Each track arm of a small robot has an inner plate and an outer cover, with the track between them. This part ties the two together and carries the pads on which the track slides.

- Plate: 8 mm thick, with an 8.2 mm slot. The part must stay free to slide 7.5 mm along it when the track is tensioned, yet not come out.
- Cover: inner face 51 mm from the plate's outer face; an M5 countersunk screw reaches 8 mm in.
- Pads: one against the plate, one against the cover, each 8 mm thick with an 8.2 mm hole. They must keep their places.
- On the plate's inner side an M5 screw with an 11.8 mm collar may be used, reaching 10 mm in.
- Load: about 190 N across the part at each pad. The cover is also tied to the wheel axle.
- Wet and gritty; 1,600 a year.

The part is a stepped pin, turned from bright 6061-T6 bar and anodised against wear and water.

The middle is 12 mm thick and runs from 8 to 43 mm off the plate. Its two shoulders trap the pads against plate and cover. The ends are 8 mm, with 0.2 mm of play in pads and slot.

The inner end passes through the plate and stands 0.5 mm proud. The collar screw therefore tightens on the end of the pin, not on the plate, and the pin still slides. That makes the whole length 59.5 mm.

The 0.5 mm is there because rolled 8 mm plate can be 0.35 mm over size. With an end only 0.1 mm proud, the collar would clamp such a plate 0.25 mm too soon, and the pin wouldn't slide; 0.5 mm leaves 0.15 mm on the thickest plate. The pads' designer is asked to have them faced to 8 mm at most, since a thicker one takes up the same gap.

Each end is tapped M5, 11 mm deep, so neither screw bottoms. This leaves 1.5 mm of wall round the thread. With both ends held, a pad's 190 N acts about 4 mm from its support: 760 N·mm on a section modulus of 43 mm³ gives 18 MPa.

The part in build123d (millimetres):

```python
"""Arm spacer."""

from collections import namedtuple
from functools import cache
from math import hypot, radians, tan
from build123d import *

Z = Vector(0, 0, 1)
G14, G212, M16_FINE = 13.16, 75.18, 16  # major diameters of G1/4, G2 1/2 and M16 x 1.5
PITCH = {3: 0.5, 4: 0.7, 5: 0.8, 6: 1, 8: 1.25, 10: 1.5, 12: 1.75, G14: 1.337, M16_FINE: 1.5, 19: 1, 22: 1.5, G212: 2.309}
DRILL_POINT = 140
REAM_STOCK = 0.3
Bore = namedtuple("Bore", "at along d depth kind sink", defaults=("clear", 0))  # kind: clear, tapped, blind (tapped), reamed, seat (reamed and blind) or flat
Curve = namedtuple("Curve", "r z radius")  # a corner of a turned outline that is reached by an arc; + bulges to the right of the way


def facing(at, way, x_dir=None):
    """A place whose z points along way."""
    return Plane(origin=at, x_dir=x_dir, z_dir=way).location


def tap_drill(size):
    return round((size - PITCH[size]) * 10 + 0.01) / 10


def drilled_depth(bore):
    return bore.depth + 3 * PITCH[bore.d] if bore.kind == "blind" else bore.depth + 1.5 * (bore.kind == "seat")


def drill(bores):
    """Cuts holes in the piece that is being built."""
    tools = []
    for b in bores:
        r = b.d / 2
        wall = [(b.sink / 2, -0.01), (b.sink / 2, 0), (r, b.sink / 2 - r)] if b.sink else [(r, -0.01)]
        if b.kind in ("blind", "seat"):
            core, deep = (tap_drill(b.d) if b.kind == "blind" else b.d - REAM_STOCK) / 2, drilled_depth(b)
            floor = [(core, b.depth), (core, deep), (0, deep + core / tan(radians(DRILL_POINT / 2)))]
        else:
            floor = [(0, b.depth)]
        section = Face(Wire.make_polygon([(u, 0, v) for u, v in [(0, -0.01), *wall, (r, b.depth), *floor]]))
        tools.append(facing(b.at, b.along) * Solid.revolve(section, 360, Axis.Z))
    add(tools, mode=Mode.SUBTRACT)


def corners(outline):
    """A turned outline, counter-clockwise in (r, z), with its chamfers (r, z, size) worked out."""
    points = []
    for k, p in enumerate(outline):
        if isinstance(p, Curve) or len(p) == 2:
            points.append(p if isinstance(p, Curve) else Curve(*p, 0))
            continue
        for q in (outline[k - 1], outline[(k + 1) % len(outline)]):
            share = p[2] / hypot(q[0] - p[0], q[1] - p[1])
            points.append(Curve(p[0] + (q[0] - p[0]) * share, p[1] + (q[1] - p[1]) * share, 0))
    return points


def turned(outline):
    points = corners(outline)
    with BuildPart() as body:
        with BuildSketch(Plane.XZ):
            with BuildLine():
                for a, b in zip(points, points[1:] + points[:1]):
                    RadiusArc(a[:2], b[:2], -b.radius) if b.radius else Line(a[:2], b[:2])
            make_face()
        revolve(axis=Axis.Z)
    return body.part


ARM_Z = 12
ARM_T = 8
CAP_Z = 73
CAP_T = 6
COVER_Z = CAP_Z + CAP_T - ARM_T
SPACER_D = 12
SLIDE_T = 8
SPACER_PIN = 8
SPACER_FLOAT = 0.5  # rolled plate can be 0.35 over size
SPAN = COVER_Z - ARM_Z - ARM_T  # between the arm plate and its cover
SPACER_START = -ARM_T - SPACER_FLOAT  # the screw's collar seats on this end, SPACER_FLOAT clear of the arm plate
SPACER = [(0, SPACER_START), (SPACER_PIN / 2, SPACER_START, 0.3), (SPACER_PIN / 2, SLIDE_T), (SPACER_D / 2, SLIDE_T), (SPACER_D / 2, SPAN - SLIDE_T), (SPACER_PIN / 2, SPAN - SLIDE_T), (SPACER_PIN / 2, SPAN, 0.3), (0, SPAN)]
SPACER_HOLES = [Bore((0, 0, z), way, 5, 11, "blind") for z, way in ((SPACER_START, Z), (SPAN, -Z))]


def turned_and_drilled(outline, holes):
    with BuildPart() as piece:
        add(turned(outline))
        drill(holes)
    return piece.part


@cache
def make_arm_spacer():
    return turned_and_drilled(SPACER, SPACER_HOLES)


result = make_arm_spacer()
```
